In a fume cabinet a box filter is clamped upward, and its foam gasket seals against a collar hanging from the floor above. Design half of this collar; two identical halves form the ring. Heights are from the floor's underside.

- **Floor:** 3 mm steel with a window of 328 x 264 mm, corner radius 4 mm. On each long side two lugs, 10 mm wide, reach 2 mm into it, 130 mm either side of the middle.
- **Gasket:** 16 mm wide, centreline 326 x 262 mm. With the clamp locked, its free top would stand at -16 mm; it needs 3 mm of squeeze.
- **Above:** guide pins of another clamp come down to +10 mm.

The clamp presses with 480 N. A clogged filter adds 10 kPa over the window, or 866 N. No air may pass round the collar. Make 1,200 halves a year.

The collar's lower edge has to lie at -19 mm all round, 3 mm into the gasket, or the filter leaks. So that height is made by cutting, not by bending or by a welder's eye.

Each half is a strip of 2 mm DC01, 28 mm high, laser cut and folded twice to a U of 327.6 x 131.8 mm. Two notches in the long wall, 10.2 mm wide and 9 mm deep, fit over the floor's lugs. Pushed up until it stops, the collar has exactly 19 mm below the floor. The clamp's force pushes the same way, so the lugs carry it.

A U of 328 x 132 mm would be exactly as large as the floor's window, and one that is folded slightly wide wouldn't go in. The smaller U leaves 0.2 mm all round for the weld to fill. The lugs then bear on 1.8 mm of the wall: (480 + 866) / (4 x 10 x 1.8) = 19 MPa.

The strip ends at +9 mm, 1 mm under the guide pins. The 6 mm above the floor make a corner for an airtight weld. At each notch this corner breaks off for 10.2 mm, and air could pass beside and under the lug. There the weld must go on along both sides of the lug and, on the collar's inner face, under its end. The halves are welded in the middle of the short sides and dressed flush for the gasket.

A 2 mm edge on a 16 mm gasket leaves 6.8 mm inside the ring and 7.2 mm outside it for a filter that sits off centre.

CAD program (build123d, mm):

```python
"""Half of the floor collar. Its lower edge lies on z = 0, and the floor's underside at z = 19."""

from build123d import *

WALL = 2  # sheet thickness
TAB_PLAY = 0.2  # of a tab in its slot
WINDOW_L, WINDOW_W, WELD_GAP = 328, 264, 0.2  # the floor's window, and the gap all round that lets the collar in
COLLAR_L, COLLAR_W, COLLAR_H, COLLAR_UPSTAND = WINDOW_L - 2 * WELD_GAP, WINDOW_W - 2 * WELD_GAP, 19, 9
COLLAR_LUG, COLLAR_LUG_PITCH = 10, 260  # the floor's collar is pushed up against four lugs
STANDING = (Align.CENTER, Align.CENTER, Align.MIN)


def folded(path, t, radii=None):
    """The section of a bent sheet. The path runs along one face, with the metal on its left; radii are the inside ones."""
    face = [Vector(p) for p in path]
    normals = [Vector(a.Y - b.Y, b.X - a.X).normalized() for a, b in zip(face, face[1:])]
    mitres = [normals[0], *((a + b) / (1 + a.dot(b)) for a, b in zip(normals, normals[1:])), normals[-1]]
    back = [p + m * t for p, m in zip(face, mitres)]
    with BuildSketch() as section:
        Polygon(*face, *back[::-1], align=None)
        for k, r in enumerate(radii or [t] * (len(path) - 2), 1):
            inner, outer = (back, face) if normals[k - 1].cross(normals[k]).Z > 0 else (face, back)
            fillet(section.vertices().sort_by_distance(inner[k])[0], r)
            fillet(section.vertices().sort_by_distance(outer[k])[0], r + t)
    return section.sketch


def channel(width, height, t, r=None):
    """A U section by its outside sizes, standing on its base."""
    return folded([(-width / 2, height), (-width / 2, 0), (width / 2, 0), (width / 2, height)], t, [r or t] * 2)


def half_collar(height):
    """Half of the knife edge that a filter's gasket is pressed against."""
    with BuildPart() as collar:
        with BuildSketch():
            with Locations((0, -COLLAR_W / 2)):
                add(channel(COLLAR_L, COLLAR_W / 2, WALL))
        extrude(amount=height)
    return collar.part


with BuildPart() as collar:
    add(half_collar(COLLAR_H + COLLAR_UPSTAND))
    with Locations((0, -COLLAR_W / 2, COLLAR_H)), GridLocations(COLLAR_LUG_PITCH, 0, 2, 1):
        Box(COLLAR_LUG + TAB_PLAY, 2 * WALL, COLLAR_UPSTAND, align=STANDING, mode=Mode.SUBTRACT)

result = collar.part
```
